- **Purpose:** one of four straight runners, at the corners of an opening, that let one stool frame slide through another like a drawer.
- **Fixed frame:** the runner crosses two 25 mm square tubes with centre lines 910 mm apart, 935 mm over their outer faces.
- **Moving frame:** 870 mm square with square corners, 43 kg. In both height and width, 15 mm is allowed for two runners and the play; at least 8 mm must remain as play.
- **Running surface:** a nylon strip, 19 x 0.5 mm, is stuck to the face that carries or holds down the moving frame.
- **Load:** hands carry the stool beyond two-thirds out. Let go at that point, it presses up on each upper runner with 395 N, 280 mm from the nearer tube's centre line.
- **Needed:** 400 a year, for indoor use.

Each runner has to hold the moving frame in two directions, vertically and sideways. An equal angle does both with one piece: one flange carries or holds down, the other steers.

Thickness comes from the 15 mm. Two 3 mm flanges leave 9 mm in width, and two nylon strips reduce that to 8 mm in height. The 25 mm flange has room for the 19 mm strip.

The width depends on the moving frame's corners. The rolled angle has a root radius of 3.5 mm, and a square corner, 0.5 mm up on its strip, meets it 1.7 mm before the flange. That leaves 9 - 2 x 1.7 = 5.6 mm of play, 2.4 mm less than needed. The moving frame's designer is therefore asked to give its corners a 2 mm radius, filed when their welds are dressed. They then meet the root only 0.4 mm before the flange, which leaves 9 - 2 x 0.4 = 8.2 mm in width, and the height keeps its 8 mm. The runner itself stays as rolled.

For the let-go stool, the bending moment is 395 x 280 x 630 / 910 = 76,600 Nmm. Over a section modulus of 465 mm³ that is 165 MPa. An angle also bends sideways under such a load, which raises the stress to about 215 MPa, still well below the 355 MPa yield of S355.

The angle is 935 mm long, so it crosses the full width of both tubes and can be welded to each. It is sawn square from stock section, with no holes and no tooling.

CAD program (CadQuery, mm):

```python
"""Large guide."""

import cadquery as cq

TUBE = 25
GUIDE_W, GUIDE_T = 25, 3  # equal angle (EN 10056)
PLAY = 9  # for two coated weldments, each within 3 in size and 2 between its diagonals
GUIDE_ROOM = 2 * GUIDE_T + PLAY
STEP = 2 * TUBE + GUIDE_ROOM
BASE_RAIL = 1000
LARGE_RAIL = BASE_RAIL - STEP  # over the outer faces of the fixed frame's two tubes
length = LARGE_RAIL

# It has a root radius, and its ends are filed round by hand to lead the next frame in
result = (
    cq.Workplane("YZ")
    .polyline(
        [
            (0, 0),
            (GUIDE_W, 0),
            (GUIDE_W, GUIDE_T),
            (GUIDE_T, GUIDE_T),
            (GUIDE_T, GUIDE_W),
            (0, GUIDE_W),
        ]
    )
    .close()
    .extrude(length / 2, both=True)
)
```
